Each jaw of a gripper rides on one of these, 1,800 a year, in coolant and fine chips. With the datum on the finger's seat at its outer screw, 45.5 mm from the gripper's axis when open and 25.4 mm when closed, the finger needs two M4 threads 18 mm apart going inward and a 3 mm dowel midway, and straddles a 6.5 mm rib; the guide is a slot 14.6 mm wide from 6.5 to 15 mm below the seat, with a 6.8 mm neck above, a 6 x 3 mm groove in its floor and its mouth 50 mm from the axis. From below comes a rack's tongue, 5.6 mm wide with round ends 10.6 mm between centres, centred 9 mm inward, its face 14 mm below the seat, with two M3 screws at those centres and a 3 mm dowel; the finger is pushed with 204 N at 37 mm above the seat, the rack pulls with 375 N at 26 mm below (both threefold if this jaw alone is blocked), and three jaws at 120 degrees must close without touching.

Finger and rack forces tilt the slider the same way: (204 x 47.8 + 375 x 15.3) / 18.3 gives about 850 N at each end. Spread over half the length of two wings 3.85 mm wide, that is 8 MPa on average, and 24 MPa with the jaw blocked. Grit makes it a wear problem, so the slider is milled from 420 stainless, hardened, ground and passivated.

It is 14.5 mm wide and 8.4 mm high, which leaves 0.1 mm of play each way. I make it as long as the room allows, 27.5 mm, because length cuts the tilting load. The outer end stops flush with the edges of the mouth. The inner end is bevelled to a 3.5 mm nose, so closed neighbours keep about 1.5 mm apart.

The pocket for the tongue is 5.62 mm wide, and its flanks set the rack's angle. Its round ends are 0.3 mm larger all round, so the grinding wheel can run out there. A short keel at the outer end runs in the floor's groove.

CAD program (CadQuery, mm):

```python
"""Slider. The origin is on the finger seat, at the outer screw."""

from math import radians, tan
import cadquery as cq

FINGER_SEAT_Z = 115
JAW_R = 45.5  # from the gripper's axis to the outer finger screw, jaws open
STEP_RUN = 18
EDGE = 0.3
PIN_TIGHT = 0.02  # dowel holes under size
PIN_SLIP = 0.03  # and over size
SLOT_W = 14.6
SLOT_Z = (100, 108.5)
GUIDE_PLAY = 0.1
RIB_W = 6.5
KEEL_W = 5.6
KEEL_Z = 97.2
KEEL_L = 4.3
SLIDER_END = 4  # beyond the outer finger screw
SLIDER_NOSE = 23.5
SLIDER_NOSE_W = 3.5
NOSE_BEVEL = 30
FINGER_PIN_D = 3  # ISO 2338
FINGER_PIN_L = 8
TONGUE_X = 36.5  # a ground tongue in a pocket of the slider sets the rack's angle, and a dowel its place
TONGUE_Z = 101
TONGUE_W = 5.6
TONGUE_PLAY = (0.3, 0.02)  # all round each end, and between the ground flanks
RACK_SCREW_PITCH = 10.6
RACK_SCREW_X = (TONGUE_X - RACK_SCREW_PITCH / 2, TONGUE_X + RACK_SCREW_PITCH / 2)
RACK_PIN_D = 3  # ISO 2338
RACK_PIN_L = 6
RACK_PIN_HOLE = (RACK_PIN_D + PIN_SLIP, RACK_PIN_L / 2 + 0.2)  # ground after hardening in rack and slider, which shut the dowel in
THREADS = {2: (0.4, 2.2), 2.5: (0.45, 2.7), 3: (0.5, 3.4), 4: (0.7, 4.5), 5: (0.8, 5.5), 6: (1, 6.6)}
FINGER_TAP = (4, 7.1)
RACK_TAP = (3, 5.7)


def level(z):
    return cq.Workplane("XY", origin=(0, 0, z))


def drilled(body, hole, points, z, down=False):
    """The body with holes in a face at height z; down if that face looks down."""
    if down:
        hole = hole.rotate((0, 0, 0), (1, 0, 0), 180)
    for x, y in points:
        body = body.cut(hole.translate((x, y, z)))
    return body


def turned(points):
    """A solid of revolution about Z from (radius, z) corners."""
    return cq.Workplane("XZ").polyline(points).close().revolve(360, (0, 0, 0), (0, 1, 0))


def drill_depth(tap):
    d, depth = tap
    return depth + 1.5 * THREADS[d][0] + 0.1


def drill_point(d):
    return d / 2 * tan(radians(20))


def tapped(tap):
    """A blind tapped hole below z = 0, with the tap drill's hole beyond the thread."""
    d, depth = tap
    core, end = d - THREADS[d][0], drill_depth(tap)
    return turned([(0, 0), (d / 2, 0), (d / 2, -depth), (core / 2, -depth), (core / 2, -end), (0, -end - drill_point(core))])


def reamed(d, depth):
    """A blind dowel hole below z = 0, with a lead-in and the drill's hole beyond the reamer's."""
    core, end = d - 0.2, depth + 0.6
    return turned([(0, 0), (d / 2 + EDGE, 0), (d / 2, -EDGE), (d / 2, -depth), (core / 2, -depth), (core / 2, -end), (0, -end - drill_point(core))])


def slider_plan():
    half, nose = (SLOT_W - GUIDE_PLAY) / 2, SLIDER_NOSE_W / 2
    shoulder = -SLIDER_NOSE + (half - nose) * tan(radians(NOSE_BEVEL))
    return [(SLIDER_END, -half), (SLIDER_END, half), (shoulder, half), (-SLIDER_NOSE, nose), (-SLIDER_NOSE, -nose), (shoulder, -half)]


def pocket(depth):
    """The tongue's pocket. Its round ends are wider than its flanks: the grinding wheel runs out in them, and they clear the tongue's unground ends."""
    ends, across = TONGUE_PLAY
    return (
        cq.Workplane("XY")
        .rect(RACK_SCREW_PITCH, TONGUE_W + across)
        .extrude(depth)
        .pushPoints([(-RACK_SCREW_PITCH / 2, 0), (RACK_SCREW_PITCH / 2, 0)])
        .circle(TONGUE_W / 2 + ends)
        .extrude(depth)
    )


low, high, keel = SLOT_Z[0] + GUIDE_PLAY / 2 - FINGER_SEAT_Z, SLOT_Z[1] - GUIDE_PLAY / 2 - FINGER_SEAT_Z, KEEL_Z - FINGER_SEAT_Z
seat = TONGUE_Z - FINGER_SEAT_Z

slider = level(low).polyline(slider_plan()).close().extrude(high - low)
slider = slider.union(level(keel).moveTo(SLIDER_END - KEEL_L / 2, 0).rect(KEEL_L, KEEL_W).extrude(low - keel))
slider = slider.cut(pocket(seat - low).translate((TONGUE_X - JAW_R, 0, low)))
rib = (
    level(high)
    .moveTo((SLIDER_END - STEP_RUN) / 2, 0)
    .rect(STEP_RUN + SLIDER_END, RIB_W)
    .extrude(-high)
    .moveTo(-STEP_RUN, 0)
    .circle(RIB_W / 2)
    .extrude(-high)
)
slider = slider.union(rib)

slider = drilled(slider, tapped(FINGER_TAP), [(0, 0), (-STEP_RUN, 0)], 0)
slider = drilled(slider, reamed(FINGER_PIN_D - PIN_TIGHT, FINGER_PIN_L / 2 + 0.5), [(-STEP_RUN / 2, 0)], 0)
slider = drilled(slider, tapped(RACK_TAP), [(x - JAW_R, 0) for x in RACK_SCREW_X], seat, down=True)
slider = drilled(slider, reamed(*RACK_PIN_HOLE), [(TONGUE_X - JAW_R, 0)], seat, down=True)

result = slider
```
